At the drive end of a small belt conveyor, one side plate has to hold the roller's bearing, the gearmotor and one end of the bottle stop. From the roller's axis: the belt's top is 13.7 mm up; the bed's side has M4 threads 28 and 44 mm back and 6.4 mm down; the stop has M4 threads 2 mm back, at 141 and 157 mm up. The bearing is 21 mm across and 5 mm wide, and carries 130 N. The gearmotor has a 20 mm pilot, 2 mm high, and four M3 threads on a 28 mm circle; its shaft sits in the roller, and it gives 3 N m at peak. The queue pushes the stop with 20 N a side. Wet surroundings. A hundred a year.

One L-shaped plate does all three jobs, which keeps bearing, motor and stop in line with each other. It's laser-cut from 7.9 mm stainless 304. The bearing seat is reamed to 21 H7 and the holes are drilled in the same jig.

The thickness comes from the stack in the bore: 5 mm of bearing and 2 mm of motor pilot fit with a little air between them. The pilot is 1 mm smaller than the bore on purpose. The motor is already centred by its shaft in the roller, and a second centring would fight the bearing. Its four screws carry the torque, 3 N m / (4 x 14 mm) = 54 N each, and keep the motor's small weight from tipping it.

The foot reaches 54 mm back to take both bed screws. The post, 32 mm wide, rises to the stop; 20 N at its top bends it with 2 MPa.

CAD program (build123d, mm):

```python
"""Motor plate. X runs back from the roller's axis toward the bed, Y up from the belt's top, which is 13.7 above that axis, and Z from the middle of the plate's thickness."""

import math
from typing import NamedTuple
from build123d import *

p5 = 7.94
flat_w = 31.75
lead_in = 0.3
CLEAR = {3: 3.4, 4: 4.5, 5: 5.5, 6: 6.6, 8: 9, 10: 11, 12: 13.5}  # ISO 273 medium
bed_h = 31.75
band_t = 1.2
roller_d = 25
take_up_w = 4.763
liner_t = 3
roller_z, bed_z = -band_t - roller_d / 2, -band_t - liner_t - bed_h / 2
hub_od = 21
gearmotor_circle = 28
plate_l = 54
plate_screws = (28, 44)
guide_top = 151
guide_z = guide_top - flat_w / 2
stop_screw_x = 2
stop_screw_zs = (-8, 8)
DOWN = (0, 0, -1)
HANG = (Align.CENTER, Align.CENTER, Align.MAX)
BOTH = (1, -1)


class Drilling(NamedTuple):
    """A hole: its mouth, the way into the piece, and what is done to it."""
    at: tuple
    way: tuple
    d: float
    depth: float
    blind: bool = False
    tap: float = 0
    pitch: float = 0
    thread: float = 0
    sink: float = 0
    seat: tuple = (0, 0)
    reamed: bool = False


def passing(spots, way, m, depth, sunk=False, seat=0):
    return [Drilling(at, way, CLEAR[m], depth, sink=2.24 * m * sunk, seat=({3: 6.5, 4: 8, 5: 9.5}[m], seat) if seat else (0, 0)) for at in spots]


def fitted(at, way, d, depth, blind=False):
    """An H7 bore with a lead-in at each mouth."""
    far = [Drilling(tuple(Vector(at) + Vector(way) * depth), tuple(-v for v in way), d, lead_in, True, sink=d + 2 * lead_in)]
    return [Drilling(at, way, d, depth, blind, sink=d + 2 * lead_in, reamed=True)] + far * (not blind)


def on(origin, z_dir, x_dir=None):
    return Plane(origin, x_dir=x_dir, z_dir=z_dir).location


def cut_holes(holes):
    """Cuts the holes into the part that is being built, like ones together."""
    for kind in dict.fromkeys(h._replace(at=None, way=None) for h in holes):
        with Locations(*[on(h.at, -Vector(h.way)) for h in holes if h._replace(at=None, way=None) == kind]):
            Cylinder(kind.d / 2, kind.depth, align=HANG, mode=Mode.SUBTRACT)
            if kind.tap:
                Cylinder(kind.tap / 2, kind.thread, align=HANG, mode=Mode.SUBTRACT)
            if kind.sink:
                Cone(kind.d / 2, kind.sink / 2, (kind.sink - kind.d) / 2, align=HANG, mode=Mode.SUBTRACT)
            if kind.seat[0]:
                Cylinder(kind.seat[0] / 2, kind.seat[1], align=HANG, mode=Mode.SUBTRACT)


def grid(pitch, z=0, centre=(0, 0)):
    return [(centre[0] + i * pitch[0] / 2, centre[1] + j * pitch[1] / 2, z) for i in BOTH for j in BOTH]


def bolt_circle(d, z=0, centre=(0, 0)):
    return grid((d / math.sqrt(2),) * 2, z, centre)


def outline(corners, plane=Plane.XY):
    """A face through (x, y) or (x, y, corner radius)."""
    with BuildSketch(plane) as sketch:
        Polygon(*[c[:2] for c in corners], align=None)
        for x, y, radius in (c for c in corners if len(c) == 3):
            fillet(sketch.vertices().sort_by_distance((x, y, 0))[0], radius)
    return sketch.sketch


plate_low, plate_top, post_half = -band_t - liner_t - bed_h, -band_t, flat_w / 2
plate_holes = passing([(x, bed_z, p5 / 2) for x in plate_screws] + [(stop_screw_x, guide_z + z, p5 / 2) for z in stop_screw_zs], DOWN, 4, p5)
gearmotor_holes = passing(bolt_circle(gearmotor_circle, p5 / 2, (0, roller_z)), DOWN, 3, p5)
motor_plate_holes = fitted((0, roller_z, p5 / 2), DOWN, hub_od, p5) + gearmotor_holes  # H7 for a 6801 bearing; the gearmotor is centred by its shaft and gives only torque
head_outline = [(-post_half, plate_low, 2), (plate_l, plate_low, 2), (plate_l, plate_top, 2), (post_half, plate_top, 4), (post_half, guide_top, 2), (-post_half, guide_top, 2)]
corners = head_outline
holes = plate_holes + motor_plate_holes
slots = ()

with BuildPart() as plate:
    with BuildSketch():
        add(outline(corners))
        for start, end, y in slots:
            with Locations(((start + end) / 2, y)):
                SlotCenterToCenter(end - start, take_up_w, mode=Mode.SUBTRACT)
    extrude(amount=p5 / 2, both=True)
    cut_holes(holes)

result = plate.part
```
